A motor controller in a survey drone's left wing sits on a removable panel in the lower skin, and this frame gives the panel its seat. From the centreline and the nose, the skin's window runs from x = 177 to 296 mm and y = 469 to 555; the skin is 0.88 mm thick and gently curved, the panel is 1.2 thick and must lie flush, and it is held by six 2.2 mm tapping screws at x = 182, 236.5 and 291 on y = 474 and 550, whose feet, 6.4 mm wide, reach 2.3 mm below the outer surface. The controller, 84 x 56 mm, passes through with the panel, and so do the phase plugs on its back, which reach aft to y = 549 between x = 240 and 268. Loads stay near 5 N at 3 g, and outboard of x = 296.7 another frame in the wing leaves only 3.15 mm of depth from the outside. Yearly need: 200.

Thin skin can't hold screws, and cutting a 119 x 86 mm window weakens it. A bonded ring solves both. It follows the wing's curve and carries bosses, so it is sintered in PA12, lying flat.

The ring reaches 5 mm under the skin all round for the bond, and 4.5 mm into the window as a ledge. That leaves 110 x 77 mm, and 69 between the screw bosses, where the controller needs 56. The plugs on its back reach 2.5 mm past the faces of the rear bosses and pass the middle one with only 0.1 to spare, so the panel is eased a little outboard on its way in or out. The ledge's face lies 1.35 mm under the outside: the panel's 1.2 plus 0.15 of room.

On three sides the ledge is 3.5 mm thick for stiffness. Outboard of x = 286 it thins to 1.5, which keeps it 0.3 clear of the frame above. The two screws on that side get 10 mm collars to back the thin ledge.

Each 7 mm boss reaches 8.5 mm below the outer surface and has a 1.7 mm pilot hole, under a pocket for the panel's foot.

The part in CadQuery (millimetres):

```python
"""Left controller frame."""

import math
import cadquery as cq

ROOT_X = 120
WING = [  # station x, y of the leading and trailing edge, their z, thickness in % of the chord
    (ROOT_X, 370, 689, 278, 260, 13), (990, 453, 689, 273.3, 260, 13)]
WING_CAMBER = 4  # % of the chord, NACA 4413
WING_WALL = 0.88
WING_FIT = WING_WALL + 0.17  # ribs and fittings lie so far under the outside
EDGE_T = 1.0  # trailing edges
COVER_T, LEDGE_W, LEDGE_T = 1.2, 4.5, 1.5
BOSS_D, BOSS_DEPTH, PILOT_D = 7, 8.5, 1.7  # for tapping screws 2.2
LAND = 5
COVER_BOSS = 2.3  # depth of the cover's foot under a screw's seat
BOSS_COLLAR = (10, 3.8)  # backs a thin ledge round the cover's foot: diameter, depth
ESC_PANEL = (177, 296, 469, 555)  # x0, x1, y0, y1
ESC_LEDGE = (3.5, 286, 270)  # its ledge is thicker on three sides: thickness, up to x, highest z
BOOM_X = 314
BED = 0.15  # room between cover and ledge


def between(rows, at):
    """The row at a station, on straight lines between the two given rows."""
    first, last = rows
    t = (at - first[0]) / (last[0] - first[0])
    return [a + t * (b - a) for a, b in zip(first, last)]


def foil(u, side, chord, thick, camber):
    """Height of a four-digit NACA section over its chord line, u of the way back."""
    half = 5 * (0.2969 * math.sqrt(u) - 0.126 * u - 0.3516 * u ** 2 + 0.2843 * u ** 3 - 0.1036 * u ** 4)
    arch = (0.8 * u - u * u) / 0.16 if u < 0.4 else (0.2 + 0.8 * u - u * u) / 0.36
    return chord * (camber * arch + side * thick * half) / 100 + side * u * EDGE_T / 2


def foil_wire(points):
    """Upper skin, lower skin and the blunt trailing edge."""
    nose = len(points) // 2
    pace, steps = (points[nose + 1] - points[nose - 1]) / 2, list(range(nose + 1))
    first = (points[1] * 4 - points[0] * 3 - points[2]) / 2
    last = (points[-1] * 3 - points[-2] * 4 + points[-3]) / 2
    return cq.Wire.assembleEdges([
        cq.Edge.makeSpline(points[:nose + 1], tangents=[first, pace], parameters=steps, scale=False),
        cq.Edge.makeSpline(points[nose:], tangents=[pace, last], parameters=steps, scale=False),
        cq.Edge.makeLine(points[-1], points[0])])


def wing_z(x, y, side):
    """Height of the wing's upper (side 1) or lower (-1) skin."""
    _, front, back, z_front, z_back, thick = between(WING, x)
    u = (y - front) / (back - front)
    return z_front + u * (z_back - z_front) + foil(u, side, back - front, thick, WING_CAMBER)


def wing_points(x, inset, reach, count=10):
    """From the top of the trailing edge round the nose to its underside."""
    _, front, back, _, _, _ = between(WING, x)

    def spot(turn):
        y = front + reach * (1 - math.cos(turn)) * (back - front)
        return cq.Vector(x, y, wing_z(x, y, math.copysign(1, turn)))

    points = []
    for k in range(count, -count - 1, -1):
        turn = k * math.pi / 2 / count
        along = (spot(turn + 0.01) - spot(turn - 0.01)).normalized()
        points.append(spot(turn) - cq.Vector(0, -along.z, along.y) * inset)
    return points


def wing_outline(x, inset):
    """A room inside ends where the skins close in."""
    return foil_wire(wing_points(x, inset, 0.975 - 0.028 * inset))


def skin(inset):
    """The room inside the wing over the panel, so far under the outside."""
    stations = (ESC_PANEL[0] - 8, ESC_PANEL[1] + 8)
    return cq.Workplane(obj=cq.Solid.makeLoft([wing_outline(x, inset) for x in stations], True))


def on_skin(x, y):
    """The plane that touches the lower skin at x, y: z points out."""
    normal = cq.Vector(wing_z(x + 0.5, y, -1) - wing_z(x - 0.5, y, -1),
                       wing_z(x, y + 0.5, -1) - wing_z(x, y - 0.5, -1), -1)
    return cq.Plane(origin=(x, y, wing_z(x, y, -1)), normal=normal)


def peg(plane, z0, z1, d):
    """A cylinder square to a plane."""
    return cq.Workplane(plane).workplane(offset=z0).circle(d / 2).extrude(z1 - z0)


def prism(grow, z0, z1, radius=3):
    """An upright prism on the panel's outline that is grown or shrunk, with round corners."""
    x0, x1, y0, y1 = ESC_PANEL
    return (
        cq.Workplane("XY", origin=((x0 + x1) / 2, (y0 + y1) / 2, z0))
        .rect(x1 - x0 + 2 * grow, y1 - y0 + 2 * grow)
        .extrude(z1 - z0)
        .edges("|Z").fillet(radius)
    )


def make_left_controller_frame():
    """The controller panel's ledge, which is thin on the side that passes under the wing's other frame."""
    (thick, thin_x, top), under = ESC_LEDGE, COVER_T + BED
    x0, x1, y0, y1 = ESC_PANEL
    seats = [on_skin(x, y) for x in (x0 + 5, (x0 + x1) / 2, x1 - 5) for y in (y0 + 5, y1 - 5)]

    thin_side = cq.Workplane("XY", origin=(thin_x, 360, 250)).box(BOOM_X - thin_x, 340, 65, centered=False)
    frame = (
        prism(LAND, 255, top)
        .cut(skin(under + thick))
        .cut(thin_side.intersect(skin(under + LEDGE_T)))
        .cut(prism(-LEDGE_W, 255, top))
    )

    # bosses, with collars where the ledge is thin
    for s in seats:
        frame = frame.union(peg(s, -BOSS_DEPTH, 2, BOSS_D))
        if s.origin.x > thin_x:
            frame = frame.union(peg(s, -BOSS_COLLAR[1], 2, BOSS_COLLAR[0]))
    frame = frame.intersect(skin(WING_FIT))

    # what is cut out for the cover and its screws
    frame = frame.cut(prism(0, 255, 268).cut(skin(under)))
    for s in seats:
        frame = frame.cut(peg(s, -COVER_BOSS, 1, BOSS_D + 0.6)).cut(peg(s, 0.6 - BOSS_DEPTH, 0, PILOT_D))
    return frame


result = make_left_controller_frame()
```
